Pivot on the undriven side of a robot's elbow fork. Depths are from the cheek's outer face.

- Cheek: a recess 95 mm across and 6 deep with six M3 threads on an 87 circle, then an 80 H7 bore to a depth of 21.
- Inner link: its face is at 23. A thin bearing, 60 x 78 x 10, is pressed into it, and the bearing's inner ring lies from 23.5 to 33.5.
- The reducer in the opposite cheek fixes the joint's axis and the link's sideways place. The cheek's bore may be slightly off that axis.
- A cable bundle of up to 18 mm passes along the axis and flexes while the joint swings 263°.
- Radial load up to 5 kN.
- A cover closes over it; dry, some dust. One in each robot, 600 robots a year.

The bundle needs a smooth way through the pivot, so the trunnion is a tube with a 50 mm bore. Its edges are chamfered, 4 mm outside and 2 mm inside, because the cables bend over them.

I turn it from 7075-T6 tube, with journal and spigot in one chucking so that they share an axis. The journal is 60 mm less 0.03, so the bearing's inner ring slides on. The wall under it is 5 mm; 5,000 N over 864 mm² is 6 MPa of mean shear.

The reducer already sets the axis. A tight spigot would fight it, so the body has 0.16 mm of play in the cheek. The trunnion settles in the bearing first, and then six M3 screws clamp its 6 mm flange. Under a full 5 kN this clamping may slip, and the cheek's bore then carries the body. A step ends 0.5 mm before the inner ring, so the trunnion never pushes the link sideways.

The piece is anodised.

CAD program (CadQuery, mm):

```python
"""J3 trunnion."""

import cadquery as cq

LEAD_IN = 0.5  # chamfer of a fit
RING_PLAY = 0.03
CLEARANCE = 3.4

FLANGE, PCD, BODY, JOURNAL, BORE = 94, 87, 80, 60, 50
TRUNNION_FLANGE, RACE_WIDTH, RACE_FLOAT, TRUNNION_SCREWS = 6, 10, 0.5, 6  # the reducer alone locates the link along its axis
TRUNNION_PLAY = 0.16  # it lines itself up with the reducer before its screws are tightened
ARM2_SIDE = 88
ARM2_GAP = 67
ARM3_HALF = 65

# z = 0 is the cheek's outer face; the journal begins at the inner link's face, reach further in.
cheek = ARM2_SIDE - ARM2_GAP
reach = ARM2_SIDE - ARM3_HALF
flange = FLANGE / 2
body = (BODY - TRUNNION_PLAY) / 2
seat = (JOURNAL - RING_PLAY) / 2
bore = BORE / 2
end = -reach - RACE_FLOAT - RACE_WIDTH

J3_TRUNNION = [
    (bore + 4, 0),
    (flange - LEAD_IN, 0),
    (flange, -LEAD_IN),
    (flange, -TRUNNION_FLANGE),
    (body, -TRUNNION_FLANGE),
    (body, LEAD_IN - cheek),
    (body - LEAD_IN, -cheek),
    (seat + 3, -cheek),
    (seat + 3, -reach),
    (seat, -reach),
    (seat, end + LEAD_IN),
    (seat - LEAD_IN, end),
    (bore + 2, end),
    (bore, end + 2),
    (bore, -4),
]

blank = cq.Workplane("XZ").polyline(J3_TRUNNION).close().revolve(360, (0, 0, 0), (0, 1, 0))

result = (
    blank.faces(">Z")
    .workplane(origin=(0, 0, 0))
    .polarArray(PCD / 2, 180 / TRUNNION_SCREWS, 360, TRUNNION_SCREWS)
    .hole(CLEARANCE, TRUNNION_FLANGE)
)
```
